Under a floor robot, a frame round the suction mouth keeps the brush roller in and rug fringes out. Owners remove it by hand. 50,000 a year.

Millimetres; x, y from the robot's centre, z from the floor.
- Chassis opening: x -77.2 to 86.2, y 10.5 to 73.4, in a floor from z 10 to 12.
- Roller: axis y 38, z 18, x -66 to 72, radius 19.5. Two grooves, 4 wide at x -21.5 and 27.5, leave radius 11.2.
- Its loose bearing, x 76.5 to 83.1, 12 square, has its underside at z 12 and must be held up.
- A gear case of radius 12.3 about the axis begins at x -70.3 and runs outward.
- The roller's chamber, of radius 19.8 inside, is open below and ends at z 10. Its end walls stand at x -71.8 to -70.3 and 76.3 to 78.1; the right one has a notch for the bearing, 12.4 wide about y 38 and open below.
- A rubber strip, 143.6 × 6 × 1.5, stands upright at y 55.5, its lower edge at z 0.8.
- Behind y 60 there is room up to z 26, except from x -29 to 35.

The robot slides over 15 mm thresholds.

The frame must flex, slide and come off often; ABS, injection moulded, does all three cheaply.

Its 1.6 mm skin runs at z 4. The front edge is cut back at 45° and the rear curves up, so thresholds slide under it. The mouth is 146 × 37 mm. Two bars, 2.4 mm wide, keep fringes out; their tops at z 6.4 pass 0.4 mm below the roller's grooves.

Two tabs hook 2.3 mm over the chassis floor at the front. At the rear, two hairpin latches rise to z 24, clear of the blocked middle. Their barbs overlap the floor's edge by 0.7 mm. Even if one 1.25 mm leg, 11 mm long, did all the bending, its strain would be about 1.1 %. Finger tabs release them.

A rib reaches z 12 and holds the bearing up. The left end rib is cut round the gear case. A 1.3 mm slot grips the 1.5 mm rubber. At y 55.5 the hollow for the roller would leave only 0.43 mm of ABS at the slot's upper front corner, too thin for a lip that must press on the rubber. So the slot lies 1 mm further back, at y 56.5, which leaves 1.2 mm. The rubber's designer is asked to move the strip back with it; its size and height stay.

CAD program (build123d, mm):

```python
"""Roller guard."""

from build123d import *

WALL, THIN, DRAFT, SEAM = 2, 1.6, 0.55, 0.2
RIB_BLEND = WALL / 4
SHUT_OFF = 4  # the lean of faces on which a mould's steel shuts on steel
BELLY = 10
FLOOR = 12
GROOVE = (0.8, 0.4)
MODULE = 0.6
ROLLER_X = 3
ROLLER_Y = 38
ROLLER_Z = 18
BAR_OFFSET = 24.5
BAR_W = 2.4
GUARD, MOUTH, GUARD_UNDER = (-77, 86, 10.7, 73.2), (-70, 76, 16.8, 53.6), 4
GUARD_TABS, LATCH_OFFSET, SCRAPER_Y, SCRAPER = (-60, 35), 45.5, 56.5, (144, 6, 1.5)  # the roller's hollow leaves 1.2 at the scraper's slot
CHAMBER_R = 19.8
CHAMBER_X = (-70.3, 76.3)
ROLLER_TEETH = (14, 56, 16, 32)  # motor, idler wheel, idler pinion, output
IDLER_Z = ROLLER_Z + MODULE * sum(ROLLER_TEETH[2:]) / 2
ROLLER_MOTOR_Z = IDLER_Z + MODULE * sum(ROLLER_TEETH[:2]) / 2
TRAY_RADII = (12.3, 19.8, 15)
SIDE = Plane.YZ
SIDES = (-1, 1)


def rect(x0, x1, y0, y1, r=0):
    with BuildSketch() as s, Locations(((x0 + x1) / 2, (y0 + y1) / 2)):
        RectangleRounded(abs(x1 - x0), abs(y1 - y0), r) if r else Rectangle(abs(x1 - x0), abs(y1 - y0))
    return s.sketch


def block(w, h, *places, r=0):
    with BuildSketch() as s, Locations(*(places or [(0, 0)])):
        RectangleRounded(w, h, r) if r else Rectangle(w, h)
    return s.sketch


def disc(d, *places):
    with BuildSketch() as s, Locations(*(places or [(0, 0)])):
        Circle(d / 2)
    return s.sketch


def poly(*points):
    """A closed outline; a point with a third number is the middle of an arc."""
    ring = [*points, points[0]]
    edges = [Edge.make_three_point_arc(a, b[:2], c) if len(b) == 3 else Edge.make_line(a, b) for a, b, c in zip(ring, ring[1:], [*ring[2:], None]) if len(a) == 2]
    with BuildSketch() as s:
        add(Face(Wire(edges)))
    return s.sketch


def prism(sketch, z0, z1, draft=DRAFT, on=Plane.XY):
    """The sketch drawn from z0 to z1; its sides lean in by the draft."""
    way, solids = (1 if z1 > z0 else -1), []
    for face in sketch.faces():
        solid = extrude(Pos(0, 0, z0) * face, abs(z1 - z0), dir=(0, 0, way), mode=Mode.PRIVATE).solid()
        if draft:
            sides = [f for f in solid.faces() if abs(f.normal_at().Z) < 0.5]
            solid = solid.draft(sides, Plane((0, 0, z0), z_dir=(0, 0, way)), draft)
        solids.append(on.location * solid)
    return solids


def pad(sketch, z0, z1, draft=DRAFT, on=Plane.XY):
    add(prism(sketch, z0, z1, draft, on))


def pocket(sketch, z0, z1, draft=DRAFT, on=Plane.XY):
    add(prism(sketch, z0, z1, draft, on), mode=Mode.SUBTRACT)


def sharp_edges(part, where=lambda at: True, sides=SIDES):
    """The outside (1) and inside (-1) corners of a part, of which the middle lies where it is asked for."""
    normals, found = {}, []
    for face in part.faces():
        for edge in face.edges():
            if edge.length > 0.01 and where(edge @ 0.5):
                normal = face.normal_at(edge @ 0.5)
                if edge in normals and any(side * normal.cross(normals[edge]).dot(edge % 0.5) > 0.6 for side in sides):
                    found.append(edge)
                normals[edge] = normal
    return found


def inside_edges(part, where=lambda at: True):
    return sharp_edges(part, where, [-1])


def level(*heights):
    return lambda at: any(abs(at.Z - z) < 0.01 for z in heights)


def rounded(solid, end, other, r):
    """An upright solid with its end at one level rounded, and its upright corners a little more."""
    if corners := sharp_edges(solid, lambda at: not level(end, other)(at)):
        solid = solid.fillet(r + 0.5, corners)
    return solid.fillet(r, sharp_edges(solid, level(end)))


def basin(sketch, z0, z1, r, draft=DRAFT):
    """The sketch drawn from z0 to a rounded end at z1."""
    return [rounded(solid, z1, z0, r) for solid in prism(sketch, z0, z1, draft)]


TRAY_AXES = [(ROLLER_Y, z) for z in (ROLLER_Z, IDLER_Z, ROLLER_MOTOR_Z)]
CAP_W = 12
GUARD_LATCHES = [ROLLER_X + s * LATCH_OFFSET for s in SIDES]
CLIP_Y, CLIP_TOP, CLIP_W, CLIP_BARB_X = (67.4, 73), 24, 20.5, (6.8, 9.2)


def over_guard(lift):
    """All that lies above the guard's underside, raised by lift."""
    _, _, y0, y1 = GUARD
    z = GUARD_UNDER + lift
    profile = poly((-20, z + 4.6), (y0, z + 4.6), (y0 + 4.6, z), (60, z), (67, z + 1.1, 0), (y1, z + 4.2), (100, z + 4.2), (100, 60), (-20, 60))
    return prism(profile, -120, 120, 0, SIDE)[0]


def clip_taper(x):
    """A latch of the guard narrows toward its bend."""
    return prism(block(CLIP_W, 40, (x, CLIP_Y[0])), GUARD_UNDER, CLIP_TOP + 1, SHUT_OFF)[0]


(x0, x1, y0, y1), (m0, m1, n0, n1), (c0, c1) = GUARD, MOUTH, CLIP_Y
bars = [ROLLER_X + s * BAR_OFFSET for s in SIDES]
rim = rect(x0, x1, y0, y1) - rect(x0 + THIN, x1 - THIN, y0 + THIN, y1 - THIN) - rect(x0 - 1, x0 + 3, n0 - 1, 62)
with BuildPart() as p:
    pad(rect(x0, x1, y0, y1), GUARD_UNDER - 1, FLOOR, 0)
    add(over_guard(THIN), mode=Mode.SUBTRACT)
    pad(rim, GUARD_UNDER, BELLY)
    pad(rect(x0 + 1, x1 - 1, y0 + 0.1, y0 + 1.5) + block(8, 1.5, *[(x, y0 + 0.75) for x in GUARD_TABS]), BELLY - 1, FLOOR, 0)
    pad(rect(m0, m1, n0 - THIN, n0) + rect(m0, m1, n1 + 3.8, n1 + 5.4), GUARD_UNDER + 1, BELLY)
    pad(rect(m0, m1, n1, n1 + 4), GUARD_UNDER + 1, GUARD_UNDER + 4, 0)
    pad(block(BAR_W, n1 - n0 + 1, *[(x, (n0 + n1) / 2) for x in bars]), GUARD_UNDER + 1, GUARD_UNDER + BAR_W, 0)
    pad(block(THIN, 8, (CHAMBER_X[1] + 5, ROLLER_Y)), GUARD_UNDER + 1, ROLLER_Z - CAP_W / 2)
    # End ribs meet the chamber's end walls: the left one is cut to the gear tray, the right one reaches up to the bearing cap
    tray = prism(disc(2 * (TRAY_RADII[0] + SEAM), TRAY_AXES[0]), m0 + 1, x0, 0, SIDE)[0]
    add(prism(rect(m0 - THIN - 0.2, m0, n0 - THIN, n1 + 5.4), GUARD_UNDER + 1, BELLY)[0] - tray)
    pad(rect(m1, m1 + THIN + 0.2, n0 - THIN, n1 + 5.4), GUARD_UNDER + 1, BELLY)
    pad(rect(m1 + 0.5, m1 + THIN + 0.1, ROLLER_Y - CAP_W / 2, ROLLER_Y + CAP_W / 2), BELLY, ROLLER_Z - CAP_W / 2 - SEAM, 0)
    roots = lambda at: level(GUARD_UNDER + THIN)(at) and at.Y > n0 and (at.Y > n1 + 5 or not m0 - 1 < at.X < m1 + 1 and at.X < x1 - 1)
    fillet(inside_edges(p.part, roots), RIB_BLEND)
    fillet(inside_edges(p.part, lambda at: n0 - WALL < at.Y < n0 - 1 and abs(at.X - ROLLER_X) < 1), RIB_BLEND)
    pocket(disc(2 * CHAMBER_R, (ROLLER_Y, ROLLER_Z)) & rect(n1, y1, 0, BELLY), m0, m1, 0, SIDE)
    add(over_guard(0), mode=Mode.INTERSECT)
    add([s - over_guard(GROOVE[1]) for s in prism(block(GROOVE[0], y1 - n1 + 1, *[(x, (n1 + y1 + 1) / 2) for x in (m0 - GROOVE[0] / 2, m1 + GROOVE[0] / 2)]), 0, BELLY, 0)], mode=Mode.SUBTRACT)
    pocket(rect(*MOUTH) - block(BAR_W, 60, *[(x, ROLLER_Y) for x in bars]), 0, GUARD_UNDER + THIN + 0.01, 0)
    pocket(block(SCRAPER[0], SCRAPER[2] - 0.2, (ROLLER_X, SCRAPER_Y)), 0, GUARD_UNDER + 2.8, 0)
    pad(block(8, 4, *[(x, y0 - 0.5) for x in GUARD_TABS]), FLOOR, FLOOR + THIN, 0)
    # Two hairpin latches, each with a finger tab and two barbs
    for x in GUARD_LATCHES:
        pocket(rect(x - 13.5, x + 13.5, c0 + 1.2, y1 + 1), 0, FLOOR, 0)
        add(basin(rect(x - 13, x + 13, c0, c1), GUARD_UNDER + 1, CLIP_TOP, WALL)[0] & clip_taper(x) & over_guard(0.4))
        add(basin(rect(x - 13, x + 13, c0 + 1.25, c1 - 1.25), 0, CLIP_TOP - 1.3, 0.7), mode=Mode.SUBTRACT)
        pad(rect(x - 6.5, x + 6.5, c1 - 1, c1 + 3, 0.9), BELLY - 1.7, BELLY - 0.2, 0)
        for side in SIDES:
            pad(poly((c1 - 0.5, FLOOR + SEAM), (c1 + 1.1, FLOOR + SEAM), (c1 + 1.1, FLOOR + 0.8), (c1 - 0.5, FLOOR + 4)), x + side * CLIP_BARB_X[0], x + side * CLIP_BARB_X[1], 0, SIDE)

result = p.part
```
